The player turns this piece to drive a music movement. Measure x along its shaft from the point above the wheel's axis, positive toward the tip.

- Bearings: at x ±11, in slots 2.95 mm wide.
- Wheel: 28 straight teeth, module 0.318, 20°, 9.45 mm over the tips, axis 5.7 mm below the shaft's and square to it. One turn moves it one tooth. Turning clockwise, seen from the handle, must thrust the shaft toward +x, onto a stop at x 18.84.
- Collar: bore 2.76 mm, pressed on from x 13.3 to 17.6.
- Knob: 5.8 mm across, bore 2.95 mm and 4.5 mm long, opening into a 4.5 mm recess. It spins freely, with its inner face at x -34.4.
- The shaft is straight from the bearings to x -21, through a box wall.
- The axis is 18.5 mm above the table; the knob clears it by 5 mm.
- 10 N down on the hanging knob.
- 500,000 a year, gold-coloured.

Shaft, worm, arm and handle pin are one 2.8 mm wire of 23MnB4, bent, cut and plated. The worm's crests are the wire's own surface.

The thread is single-start and right-hand, with 1 mm lead and ten turns. That hand sends the thrust to the stop. It is 0.55 mm deep, with rounded roots, and leaves a 1.7 mm core. The thread starts in a round groove, 1 mm wide.

With 10 N at the middle of the knob, 27.8 mm outside the bearing, the moment is 278 N mm there and 190 N mm at the worm's end nearest the handle. That is about 390 MPa in the core, so the wire is a tough steel, and the bend must still be tested.

The 9 mm throw leaves 6.6 mm under the knob. Both bends have a radius of one wire diameter. Two pinched ears and a riveted head, each 3.7 mm across, hold the knob with 0.15 mm of play at either end.

The collar is acetal, and on plain wire its 0.04 mm of interference loses grip with time. So the shaft has a knurl there, 3.2 mm long and 0.05 mm high, which bites into the bore. The program draws it plain, 2.9 mm across its crests.

CAD program (FreeCAD, mm):

```python
"""Crank. The shaft lies along z, and the arm along x."""

from math import cos, radians, sin, tan

import FreeCAD as App
import Part
from FreeCAD import Vector

SHAFT_D, THROW, BEND_R = 2.8, 9, 2.8  # the wire is as thick as the worm's crests
TIP_X, ARM_X, TIP_CHAMFER = 18.8, -26.1, 0.5
LEAD, WORM_START, WORM_TURNS = 1, -4, 10  # one start, right hand: playing thrusts the tip against the stop post
WORM_DEPTH, WORM_ROOT_W, ROOT_R, PRESSURE_ANGLE = 0.55, 0.35, 0.15, 20
START_W, START_GROOVE = 1, 0.05  # the round groove in which the thread starts is so wide, and so much deeper
KNOB_X = -34.4
KNOB_FLOOR = 4.5
RIVET_D, RIVET_H, KNOB_FLOAT = 3.7, 0.7, 0.15  # riveted end inside the knob
EAR_SPAN, EAR_L, EAR_T = 3.7, 1.2, 0.7
COLLAR_X, COLLAR_L = 13.3, 4.3
KNURL_L, KNURL_RISE = 3.2, 0.05  # the knurl under the collar bites into its bore
RIVET_X = KNOB_X - KNOB_FLOOR - KNOB_FLOAT
BLANK_END = RIVET_X - RIVET_H * (RIVET_D / SHAFT_D) ** 2 - TIP_CHAMFER
riveted = True

r = SHAFT_D / 2
flank = radians(PRESSURE_ANGLE)
mouth = WORM_ROOT_W / 2 + (WORM_DEPTH + 0.1) * tan(flank)
root_x = r - WORM_DEPTH
half = radians(90 - PRESSURE_ANGLE) / 2  # half the sweep of a root fillet
setback = ROOT_R * tan(half)  # from the sharp corner to the ends of the fillet
lower = [
    Vector(root_x + setback * cos(flank), 0, -WORM_ROOT_W / 2 - setback * sin(flank)),
    Vector(root_x + ROOT_R * (1 - cos(half)), 0, -WORM_ROOT_W / 2 + setback - ROOT_R * sin(half)),
    Vector(root_x, 0, -WORM_ROOT_W / 2 + setback),
]
upper = [Vector(p.x, 0, -p.z) for p in reversed(lower)]
flanks = Part.makePolygon([upper[2], Vector(r + 0.1, 0, mouth), Vector(r + 0.1, 0, -mouth), lower[0]])
groove = Part.Wire(
    [
        Part.Arc(*lower).toShape(),
        Part.LineSegment(lower[2], upper[0]).toShape(),
        Part.Arc(*upper).toShape(),
    ]
    + flanks.Edges
)
helix = Part.Wire(Part.makeLongHelix(LEAD, WORM_TURNS * LEAD, r, 0))
sweep = Part.BRepOffsetAPI.MakePipeShell(helix)
sweep.setBiNormalMode(Vector(0, 0, 1))  # the profile stays upright
sweep.add(groove)
sweep.build()
sweep.makeSolid()
worm = sweep.shape().translated(Vector(0, 0, WORM_START))

end_z = RIVET_X if riveted else BLANK_END
k = BEND_R * (1 - cos(radians(45)))  # from the outer tangents to the middle of a bend
bend_1 = [Vector(0, 0, ARM_X + BEND_R), Vector(k, 0, ARM_X + k), Vector(BEND_R, 0, ARM_X)]
bend_2 = [Vector(THROW - BEND_R, 0, ARM_X), Vector(THROW - k, 0, ARM_X - k), Vector(THROW, 0, ARM_X - BEND_R)]
path = Part.Wire([
    Part.LineSegment(Vector(0, 0, TIP_X), bend_1[0]).toShape(),
    Part.Arc(*bend_1).toShape(),
    Part.LineSegment(bend_1[2], bend_2[0]).toShape(),
    Part.Arc(*bend_2).toShape(),
    Part.LineSegment(bend_2[2], Vector(THROW, 0, end_z)).toShape(),
])
section = Part.Wire(Part.makeCircle(r, Vector(0, 0, TIP_X)))
section.rotate(Vector(0, 0, 0), Vector(0, 0, 1), 180)  # keeps the seam away from the ends of the thread
crank = path.makePipeShell([section], True, False)
chamfered = [TIP_X] if riveted else [TIP_X, BLANK_END]
crank = crank.makeChamfer(
    TIP_CHAMFER,
    [e for e in crank.Edges if any(abs(e.CenterOfMass.z - z) < 1e-5 for z in chamfered)],
)
# the knurl is drawn plain, over its crests
knurl = Part.makeCylinder(r + KNURL_RISE, KNURL_L, Vector(0, 0, COLLAR_X + (COLLAR_L - KNURL_L) / 2))
crank = crank.fuse(knurl)

start_z = WORM_START + WORM_TURNS * LEAD
start_x = r - WORM_DEPTH - START_GROOVE  # bottom of the groove
top = Vector(start_x + START_W / 2, 0, start_z + START_W / 2)
bottom = Vector(start_x + START_W / 2, 0, start_z - START_W / 2)
sides = Part.makePolygon([
    bottom,
    Vector(start_x + 2 * START_W, 0, bottom.z),
    Vector(start_x + 2 * START_W, 0, top.z),
    top,
])
start_profile = Part.Wire([Part.Arc(top, Vector(start_x, 0, start_z), bottom).toShape()] + sides.Edges)
start_groove = Part.Face(start_profile).revolve(Vector(0, 0, 0), Vector(0, 0, 1), 360)
crank = crank.cut(start_groove)
crank = crank.cut(worm)
if riveted:  # the knob spins between two pinched ears and the riveted end
    ears = Part.makeBox(
        EAR_SPAN, EAR_T, EAR_L, Vector(THROW - EAR_SPAN / 2, -EAR_T / 2, KNOB_X + KNOB_FLOAT)
    )
    rivet = Part.makeCylinder(RIVET_D / 2, RIVET_H, Vector(THROW, 0, RIVET_X - RIVET_H))
    crank = crank.fuse(ears).fuse(rivet)

result = crank
Part.show(result)
```
